To track a conveyor's belt, either end of its snub roller must be shifted along the frame by up to 6 mm each way and then held, and this part does the holding, on the outside of each side plate. The roller's axle, a 17.46 mm hexagon with flats above and below, rests in a level slot 18.3 mm high in the plate and stands 16 mm out of it; the plate also has an 11 mm hole for an M10 bolt, 55 mm tailward of the axle's middle setting and at the same height. The belt, under a tension of 700 N, rises to the roller at 22.6° and leaves it tailward, falling by 0.5°; so it presses each end down with 138 N and pulls it tailward with 27 N; other parts leave 35 mm free above and below the axle, the place is dry and indoors, and 600 are needed a year.

The plate's slot already carries the axle's weight, so only the lengthwise pull is left to hold: 700 × (1 − cos 22.6°) / 2 = 27 N an end. A flat strap of 3.04 mm S235 under one clamped bolt does that. It is laser cut, 99 mm long and 32 mm wide.

At one end a hexagon hole, 17.9 mm across flats, fits over the axle with 0.4 mm of play. At the other, a slot 11 mm wide and 23 mm long lets the strap slide 6 mm either way on its bolt. Slackening that bolt is all it takes to track the belt.

A second bolt isn't needed. The axle can't rise or fall in the plate's slot by more than 0.8 mm, so it keeps the strap from swinging.

The strap is symmetrical about its length, and the same piece fits left and right.

The model, in build123d:

```python
"""Snub keeper. Holds the snub roller's axle; slid along its slot, it tracks the belt."""

from collections import namedtuple
from build123d import *

INCH = 25.4
GAUGE = 3.04  # 11 gauge
PLATE = 4.76
HOLE_M10 = 11
HEX_PLAY = 0.4  # across flats: a hole of 17.9 for the 11/16 in axle
Roller = namedtuple("Roller", "d wall length hexagon axle cup race spring wire free")
CARRIER = Roller(48.3, 1.7, 17.5 * INCH, 7 / 16 * INCH, 19.5 * INCH, 1.78 * INCH, 19, 16.4, 1.4, 50)
SNUB = CARRIER._replace(d=2.5 * INCH, wall=3.1, hexagon=11 / 16 * INCH, cup=2.27 * INCH, race=27, spring=24.8, wire=1.8, free=62)
SNUB_SLOT, KEEPER_REACH, KEEPER_W = 12, 55, 32

with BuildPart() as keeper:
    with BuildSketch():
        with Locations((KEEPER_REACH / 2, 0)):
            RectangleRounded(KEEPER_REACH + KEEPER_W + SNUB_SLOT, KEEPER_W, PLATE)
        RegularPolygon((SNUB.hexagon + HEX_PLAY) / 2, 6, major_radius=False, mode=Mode.SUBTRACT)
        with Locations((KEEPER_REACH, 0)):
            SlotCenterToCenter(SNUB_SLOT, HOLE_M10, mode=Mode.SUBTRACT)
    extrude(amount=GAUGE)

result = keeper.part
```
